- The gripping end of a robot's arm, without moving fingers. It hooks bars, tubes and handles up to 100 mm across. In a pair, it also presses on the sides of boxes.
- Datum: the end face of the metal cuff that carries it, on the roll axis.
- Cuff: 80 mm outside, with a spigot of 74.7 mm that reaches 24 mm into the part.
- A drive 60 mm in diameter reaches 55 mm past the datum, inside the part.
- A lining about 2 mm thick goes inside the grip, and a 2 mm rubber pad on each outer side.
- Load: 11.5 kg, centred 154 mm from the datum; 70 N m of roll at peak.
- It is the farthest mass on the arm, so it must be light.
- 100 a year, indoors.

Two fixed jaws make a C that a bar can enter. They are 118 mm apart at the tips and 128 mm at the widest, so with the lining in, a 100 mm bar still passes. The jaws are 90 mm wide and end 248 mm from the cuff's face. Their outer sides are flat for the pads.

Such a hollow shape can't be milled in one piece, and a mould wouldn't pay at 100 a year, so it is sintered in PA12. The walls are about 3 mm. With the whole 113 N at one tip, a jaw bends to only about 2 MPa. The jaws' hollow opens into the neck, so loose powder can be emptied out.

The neck has a 75 mm bore, 25 mm deep, bonded over the spigot. That gives some 5,600 mm² of glue, and 70 N m shears it at 0.33 MPa. No screw has to hold in nylon.

The part in FreeCAD (millimetres):

```python
"""Hand. The origin is on the roll axis, 96 mm above the cuff's end face, which lies at z = -96; the jaws point to -z."""

import math
import FreeCAD as App
import Part
from FreeCAD import Vector

LEAD = 0.5  # lead-in chamfer of bores and spigots


def both(corners):
    """The corners of a right half, followed by their mirror images."""
    return [*corners, *((-x, z) for x, z in reversed(corners))]


def rect(x, y, z, r=0):
    """A rectangular wire at height z, from -x to x and -y to y; r rounds its corners."""
    if not r:
        points = [Vector(-x, -y, z), Vector(x, -y, z), Vector(x, y, z), Vector(-x, y, z)]
        return Part.makePolygon(points + points[:1])
    m = r * (1 - math.sqrt(0.5))
    arcs = [
        (Vector(-x, -y + r, z), Vector(-x + m, -y + m, z), Vector(-x + r, -y, z)),
        (Vector(x - r, -y, z), Vector(x - m, -y + m, z), Vector(x, -y + r, z)),
        (Vector(x, y - r, z), Vector(x - m, y - m, z), Vector(x - r, y, z)),
        (Vector(-x + r, y, z), Vector(-x + m, y - m, z), Vector(-x, y - r, z)),
    ]
    edges = []
    for arc, after in zip(arcs, arcs[1:] + arcs[:1]):
        edges.append(Part.Arc(*arc).toShape())
        edges.append(Part.LineSegment(arc[2], after[0]).toShape())
    return Part.Wire(edges)


def prism(corners, a, b):
    """Extrudes a polygon of (x, z) corners from y = a to y = b."""
    points = [Vector(x, a, z) for x, z in corners]
    return Part.Face(Part.makePolygon(points + points[:1])).extrude(Vector(0, b - a, 0))


def blend(sections):
    return Part.makeLoft(sections, True, True)


def fit_bore(z, d, depth):
    """A bored seat that opens upwards at height z, with its lead-in."""
    bore = Part.makeCylinder(d / 2, depth - LEAD, Vector(0, 0, z - depth))
    lead = Part.makeCone(d / 2, d / 2 + LEAD, LEAD, Vector(0, 0, z - LEAD))
    return bore.fuse(lead)


HAND_FACE = -69
NECK_END = -108
PALM = -163
HAND_HALF = 45
HAND_WALL = 3
JAW_OUT, JAW_IN = [(42, PALM), (50, -196), (90, -253), (70, -344)], [(59, -342), (64, -269), (39, -229), (13, -202)]
CUFF_D, CUFF_END, CUFF_SPIGOT, CUFF_LONG = 80, -96, 75, 24

cuff = Part.makeCylinder(CUFF_D / 2, CUFF_END - NECK_END, Vector(0, 0, NECK_END))
neck = Part.makeCone(123 / 2, CUFF_D / 2, NECK_END - PALM, Vector(0, 0, PALM))
hand = cuff.fuse(neck).removeSplitter()
hand = hand.common(blend([rect(x, y, z) for z, x, y in ((HAND_FACE, 41, 41), (NECK_END, 40.5, 40.5), (PALM, JAW_OUT[0][0], HAND_HALF))]))

jaws = prism(both(JAW_OUT + JAW_IN), -HAND_HALF, HAND_HALF)
hand = hand.fuse(jaws).removeSplitter()
hand = hand.cut(prism(both([(39, PALM - 2), (47, -197), (86.5, -253), (69, -334), (63, -334), (67.2, -268), (41.5, -227), (14.5, -199)]), HAND_WALL - HAND_HALF, HAND_HALF - HAND_WALL))
hand = hand.cut(fit_bore(CUFF_END, CUFF_SPIGOT, CUFF_LONG + 1))
hand = hand.cut(blend([rect(x, y, z, r) for z, x, y, r in ((CUFF_END - CUFF_LONG - 1, 35, 35, 31), (PALM + 14, 38, 40, 12), (PALM - 2, 38.5, 41.5, 5))]))

result = hand.removeSplitter()
Part.show(result)
```
